We need the level members of a robot's welded floor stand. Each one joins two upright posts, 80 mm square with 8 mm corner radii, whose facing sides are 540 mm apart. Its outer face must lie flush with theirs. Four of a stand's eight rails are upper ones: the 25 mm deck lies on their upper side and is welded to it. The robot is bolted to the deck at its corners, close to the posts, which take most of its weight.

Two braces, also 80 mm square, meet its upper or lower side 47 mm to the left and right of mid-length, leaning 30° from upright. When the robot starts or stops a turn at its peak of 7,700 N m, each side of the stand takes 6.2 kN along the rail. The braces bring this into a lower rail, and take it out of an upper one, as a push and a pull of 6.2 kN each.

The stand is indoors and painted as a whole. We build 2,400 of these a year.

The rail is a plain strut between two flat faces, so it is square tube in S235, sawn to 540 mm with square ends. At 80 mm wide it is flush with posts and braces, and one tube size serves the stand. Its side walls then meet the posts' rounded edges, where the weld has to fill a flared groove.

The wall is 4 mm, which leaves about 1,175 mm² of steel. In a lower rail, half of 6.2 kN to each post gives 3.1 kN / 1,175 mm² = 2.6 MPa. In an upper one, the deck brings in half from either side of the braces, so the stress is no higher. The braces' upright components, 5.4 kN each and 94 mm apart, make a couple of 0.51 kN m. Even if one section took all of it, the bending stress would stay under 20 MPa. The rail needs no holes, notches or end plates.

The part in CadQuery (millimetres):

```python
"""Rail."""

import cadquery as cq

PEDESTAL_W, POST, POST_WALL, POST_CORNER = 700, 80, 4, 8
BAY = PEDESTAL_W - 2 * POST


def square_tube(length):
    bore = (
        cq.Workplane("YZ")
        .rect(POST - 2 * POST_WALL, POST - 2 * POST_WALL)
        .extrude(length)
        .edges("|X")
        .fillet(POST_CORNER - POST_WALL)
    )
    return (
        cq.Workplane("YZ")
        .rect(POST, POST)
        .extrude(length)
        .edges("|X")
        .fillet(POST_CORNER)
        .cut(bore)
    )


def make_rail():
    return square_tube(BAY)


result = make_rail()
```
